Design the front right frame corner of a spraying drone; turned half round, it also serves rear left. We need 4,000 a year.

Datum: aircraft centre, x right, y forward, z up from the ground. Two 25 x 45 mm beams lie at z 512 to 557. The side beam's centreline is x 169.5, ending at y 220; the cross beam's is y 285.5, ending at x 139. Each has an M6 thread in its end at z 520.5 and an M5 cross hole at z 545.5 (y 208; x 130).

The arm's fork seats on a vertical face centred at (188.3, 269.6, 552), facing 37° forward of x, with M6 screws at ±20 across and ±19 up. Its leads need a 25 mm way; others arrive along the side beam at z 570 and need 20 mm.

Below, a leg socket takes M5 at (145.4, 277.4), (179.4, 243.4) and (151.1, 249.1). A cover sits at z 588, with M5 at (145.5, 277.5).

Rotor thrust is 340 N, 682 mm from the fork's face. Expect corrosive spray.

The fork's face sees 340 × 0.682 = 232 N m. Taken as a couple between screw rows 38 mm apart, that is 3.05 kN a screw, so the M6 threads go 12 mm deep into solid metal.

Every face that matters is vertical, apart from top and bottom. One extruded section in 6063-T6, sawn 76 mm long, therefore gives the 37° face and both beam seats without milling. Jigs drill the rest; anodising resists the spray.

The section butts on both beam ends and laps 10 mm thick behind their inner faces, where the M5 cross screws bite. Thrust opens the joint at the beams' undersides, so an M6 screw along each beam ties it low down. Voids in the section lighten the block and leave 12 mm walls as seats for those screws' heads. Wells of 10.5 mm let the driver in before the fork covers them.

The 25 mm bore from the fork meets the 20 mm duct from the side beam inside the block.

CAD program (build123d, mm):

```python
"""Corner block A."""

import math
from build123d import *

MOTOR_X, MOTOR_Y, ARM_Z = 733, 680, 552
ARM_ANGLE = 37  # of the arms, from the cross axis
HINGE_REACH = 660
BEAM_W = 25
BEAM_H = 45
BEAM_Z = 512
BEAM_MID = BEAM_Z + BEAM_H / 2
SIDE_X, SIDE_HALF = 169.5, 220
CROSS_Y, CROSS_HALF = 285.5, 139
BEAM_SCREW_Z = (-11, 11)
TIE_Z = -14
TIE_WALL = 12
SIDE_SCREW_Y, CROSS_SCREW_X = 208, 130
CORNER_H, CORNER_LAP, CORNER_HALF = 76, 10, 36
CORNER_TOP = BEAM_Z + CORNER_H
DUCT_Z, DUCT_D = 570, 20  # cable way from above the side beam into the corner
FORK_BASE = -22
FORK_SCREWS = [(y, z) for y in (-20, 20) for z in (-19, 19)]
LEG_LEAN = 15
BAR_X = 243
BAR_Y = 341
BAR_Z = 235
SOCKET_SCREWS = [(-9, 24), (-9, -24), (-25, 0)]
LEAN = math.tan(math.radians(LEG_LEAN))
LEG_TOP = Vector(BAR_X - (BEAM_Z - BAR_Z) * LEAN, BAR_Y - (BEAM_Z - BAR_Z) * LEAN, BEAM_Z)
COVER_SCREW = (145.5, 277.5)
X, Y, Z = Vector(1, 0, 0), Vector(0, 1, 0), Vector(0, 0, 1)


def sin(angle):
    return math.sin(math.radians(angle))


def cos(angle):
    return math.cos(math.radians(angle))


def cut(*solids):
    add(list(solids), mode=Mode.SUBTRACT)


def rect(u0, u1, v0, v1):
    return [(u0, v0), (u1, v0), (u1, v1), (u0, v1)]


def corners(points, r=0, inset=0):
    """Each corner (u, v, radius if not r) of an outline drawn in by inset, as the start, middle and end of its arc, its radius and its turn."""
    spots = [Vector(p[0], p[1]) for p in points]
    sense = math.copysign(1, sum(a.cross(b).Z for a, b in zip(spots, spots[1:] + spots[:1])))
    out = []
    for k, p in enumerate(spots):
        a, b = (p - spots[k - 1]).normalized(), (spots[(k + 1) % len(spots)] - p).normalized()
        turn = math.atan2(a.cross(b).Z, a.dot(b))
        inward = Z.cross(a + b).normalized() * sense
        p = p + inward * (inset / math.cos(turn / 2))
        radius = points[k][2] if len(points[k]) > 2 else r
        radius = radius and max(radius - inset * math.copysign(1, turn * sense), 0.3)
        run = radius * abs(math.tan(turn / 2))
        out.append((p - a * run, p + inward * math.copysign(radius / math.cos(turn / 2) - radius, turn * sense), p + b * run, radius, turn))
    return out


def outline(points, r=0, inset=0, plane=Plane.XY):
    arcs, edges = corners(points, r, inset), []
    for (start, middle, end, radius, _), following in zip(arcs, arcs[1:] + arcs[:1]):
        if radius:
            edges.append(Edge.make_three_point_arc(start, middle, end))
        if (following[0] - end).length > 1e-5:
            edges.append(Edge.make_line(end, following[0]))
    return plane * Wire(edges)


def turned(profile, r=0):
    """A profile (radius, z) revolved about z."""
    return Solid.revolve(Face(outline(profile, r, plane=Plane.XZ)), 360, Axis.Z)


def hole(at, along, d, depth, **finish):
    return {"at": tuple(at), "along": tuple(along), "d": d, "depth": depth, **finish}


PITCH = {3: 0.5, 4: 0.7, 5: 0.8, 6: 1, 8: 1.25, 12: 1.75}


def tapped(at, along, size, length):
    return hole(at, along, round(size - PITCH[size], 1), length + 3 * PITCH[size] + 0.3 * size, tap=size, tap_depth=length)


def drill(holes):
    """Cuts drilled, reamed and tapped holes; depth is to the drill's point."""
    for h in holes:
        r, cone = h.get("ream", h["d"]) / 2, 0.3 * h["d"]
        mouth = [(h["tap"] / 2, -0.5), (h["tap"] / 2, h["tap_depth"]), (r, h["tap_depth"])] if "tap" in h else [(r, -0.5)]
        cut(Plane(h["at"], z_dir=h["along"]) * turned([(0, -0.5), *mouth, (r, h["depth"] - cone), (0, h["depth"])]))


SIGNS = [(1, 1), (-1, 1), (-1, -1), (1, -1)]  # arms 1 to 4: front right, front left, rear left, rear right
ARMS = [Pos(sx * MOTOR_X, sy * MOTOR_Y, ARM_Z) * Rot(0, 0, math.degrees(math.atan2(sy * sin(ARM_ANGLE), sx * cos(ARM_ANGLE)))) for sx, sy in SIGNS]
HINGES = [arm * Pos(-HINGE_REACH, 0, 0) for arm in ARMS]
SOCKETS = [Pos(sx * LEG_TOP.X, sy * LEG_TOP.Y, BEAM_Z) * Rot(0, 0, math.degrees(math.atan2(sy, sx))) for sx, sy in SIGNS]


def spot(place, x=0, y=0, z=0):
    return (place * Pos(x, y, z)).position


def heading(place, x, y, z):
    return (spot(place, x, y, z) - spot(place)).normalized()


def profile(section, rooms, start, end, holes, plane=Plane.XY, r=0):
    """A length of extrusion with its holes."""
    with BuildPart() as piece:
        with BuildSketch(plane.offset(start)):
            add(Face(outline(section, r)))
            for room in rooms:
                add(Face(outline(room, 1)), mode=Mode.SUBTRACT)
        extrude(amount=end - start, dir=plane.z_dir)
        drill(holes)
    return piece.part


def corner_section(hand):
    """The extrusion that joins two beams and carries a fork, and its voids; hand 1 is the front right corner, -1 the front left."""
    side_in, cross_in = SIDE_X - BEAM_W / 2, CROSS_Y - BEAM_W / 2
    arm = lambda x, y: tuple(spot(HINGES[0], x, y))[:2]
    section = [arm(FORK_BASE, -CORNER_HALF), arm(FORK_BASE, CORNER_HALF), (CROSS_HALF, CROSS_Y + BEAM_W / 2), (CROSS_HALF, cross_in), (CROSS_SCREW_X - 8, cross_in), (CROSS_SCREW_X - 8, cross_in - CORNER_LAP),
               (CROSS_SCREW_X + 2, cross_in - CORNER_LAP), (side_in - CORNER_LAP - 4, 244), (side_in - CORNER_LAP, SIDE_HALF + 8), (side_in - CORNER_LAP, SIDE_SCREW_Y - 10), (side_in, SIDE_SCREW_Y - 10), (side_in, SIDE_HALF), (SIDE_X + BEAM_W / 2, SIDE_HALF)]
    tie_x, tie_y = CROSS_HALF + TIE_WALL, SIDE_HALF + TIE_WALL  # seats of the tie screws' heads
    voids = [[arm(-28, -11), arm(-28, 13), arm(-39, 13), arm(-43, 22), arm(-59, 23), arm(-58, -1), (SIDE_X - 11, tie_y + 4), (SIDE_X - 8, tie_y), (SIDE_X + 6.5, tie_y), (SIDE_X + 6.5, tie_y + 6), (SIDE_X + 5.3, tie_y + 9), (SIDE_X + 5.3, tie_y + 14.5)],
             rect(tie_x, tie_x + 8, CROSS_Y - 6.5, CROSS_Y + 6.5)]
    return [[(hand * x, y) for x, y in points] for points in (section, *voids)]


def corner_holes(hand):
    hinge, socket = HINGES[hand < 0], SOCKETS[hand < 0]
    inward, low, high = heading(hinge, -1, 0, 0), BEAM_MID + TIE_Z, BEAM_MID + BEAM_SCREW_Z[1]
    ties = [hole((hand * CROSS_HALF, CROSS_Y, low), X * hand, 6.6, TIE_WALL + 3), hole((hand * SIDE_X, SIDE_HALF, low), Y, 6.6, TIE_WALL + 3)]
    wells = [hole((hand * 181, CROSS_Y, low), X * -hand, 10.5, 27), hole((hand * SIDE_X, 300, low), -Y, 10.5, 37)]  # the tie screws go in from behind the fork
    return [hole(spot(hinge, FORK_BASE), inward, 25, 72), hole((hand * SIDE_X, SIDE_HALF, DUCT_Z), Y, DUCT_D, 28), *ties, *wells,
            *[tapped(spot(hinge, FORK_BASE, y, z), inward, 6, 12) for y, z in FORK_SCREWS],
            tapped((hand * (SIDE_X - BEAM_W / 2 - CORNER_LAP), SIDE_SCREW_Y, high), X * hand, 5, 12), tapped((hand * CROSS_SCREW_X, CROSS_Y - BEAM_W / 2, high), -Y, 5, 12),
            *[tapped(spot(socket, x, y), Z, 5, 9) for x, y in SOCKET_SCREWS], tapped((hand * COVER_SCREW[0], COVER_SCREW[1], CORNER_TOP), -Z, 5, 9)]


section, *voids = corner_section(1)

result = profile(section, voids, BEAM_Z, CORNER_TOP, corner_holes(1))
```
